On a hot-air roofing welder, a steel tube 60 mm across carrying air at up to 650 °C works about 60 mm from the painted side wall of the electronics hood, and this part keeps its radiant heat off that wall. Measure from the lower rear fixing point on the wall: the second point is 126 mm above it, and the third is 144 mm forward at the same height, on a part of the wall that stands 16 mm further out. The wall makes that step between 99 and 117 mm forward; its top edge is 139 mm up and starts to fall at 19 degrees from 243 mm forward. Each point has an M4 thread and a spacer 5 mm high and 8 mm across. A roller 100 mm across turns crosswise under the wall, its top 15 mm below the lower rear point and 43 mm forward of it. A cast beam crosses in front, its rear face 303 mm forward at the nearest. The shield must clear both. The shield also takes knocks from tools, outdoors; 300 are needed a year.

The wall needs a screen that the tube heats instead, with moving air behind it. I follow the wall's step with two bends in one 1.9 mm steel sheet, so the 5 mm gap set by the spacers continues along both flats. Bottom and top stay open, and warmed air can rise out.

The sheet is 306 mm long and about 148 mm high. It keeps its full height to 245 mm forward, where the wall's top begins to fall; carried on at that height it would soon stand above the hood. Beyond that a lower tab, 55 mm high, runs on to the front end. The lower edge clears the roller by 2 mm, and the front end clears the beam by 5 mm.

Laser cutting and a press brake need no special tool. Inside bend radii equal the sheet thickness, and the three 4.5 mm holes lie on flats, clear of the bends. Outer corners are rounded, and black powder coat protects the steel.

CAD program (CadQuery, mm):

```python
"""Heat shield. y runs forward, z up, and the wall steps out toward -x; its lower rear fixing point is at (0, -43, 115)."""

import math
import cadquery as cq

SKIN = 1.9
CLEAR = {3: 3.4, 4: 4.5, 5: 5.5, 6: 6.6, 8: 9, 10: 11}


def round_edges(body, *edges):
    """Fillets the edges whose middles are at (x, y, z), each with its own radius."""
    for x, y, z, r in edges:
        body = body.edges(cq.selectors.NearestToPointSelector((x, y, z))).fillet(r)
    return body


TOP = 254
RIDGE = 200
STEP_X, STEP_Y = -16, (56, 74)
SHIELD_LOW, SHIELD_NOSE, SHIELD_TAB, SHIELD_END, SHIELD_GAP = 102, 255, 157, -51, 5  # air rises behind the shield
SHIELD_SEATS = [(-43, 241), (-43, 115), (101, 115)]  # y, z

high, rear, front = TOP - 2 * SKIN - 0.5, -SHIELD_GAP, STEP_X - SHIELD_GAP

# The bent sheet, with its bends rounded about common centres
bend = math.atan2(-STEP_X, STEP_Y[1] - STEP_Y[0])
shift = SKIN * math.tan(bend / 2)
middle = (SHIELD_LOW + high) / 2
sheet = (
    cq.Workplane("XY", origin=(0, 0, SHIELD_LOW))
    .polyline([
        (rear, SHIELD_END),
        (rear, STEP_Y[0]),
        (front, STEP_Y[1]),
        (front, SHIELD_NOSE),
        (front - SKIN, SHIELD_NOSE),
        (front - SKIN, STEP_Y[1] - shift),
        (rear - SKIN, STEP_Y[0] - shift),
        (rear - SKIN, SHIELD_END),
    ])
    .close()
    .extrude(high - SHIELD_LOW)
)
sheet = round_edges(
    sheet,
    (rear, STEP_Y[0], middle, 2 * SKIN),
    (rear - SKIN, STEP_Y[0] - shift, middle, SKIN),
    (front, STEP_Y[1], middle, SKIN),
    (front - SKIN, STEP_Y[1] - shift, middle, 2 * SKIN),
)

# The outline seen from the side: y, z, radius
corners = [
    (SHIELD_END, SHIELD_LOW, 3),
    (SHIELD_NOSE, SHIELD_LOW, 3),
    (SHIELD_NOSE, SHIELD_TAB, 14),
    (RIDGE + 2, SHIELD_TAB, 1),
    (RIDGE + 2, high, 2),
    (SHIELD_END, high, 3),
]
side = cq.Workplane("YZ", origin=(front - SKIN, 0, 0))
outline = side.polyline([(y, z) for y, z, r in corners]).close().extrude(SKIN - front)
outline = round_edges(outline, *[((front - SKIN) / 2, y, z, r) for y, z, r in corners])

# Screw holes
holes = side.pushPoints(SHIELD_SEATS).circle(CLEAR[4] / 2).extrude(SKIN - front)

result = sheet.intersect(outline).cut(holes)
```
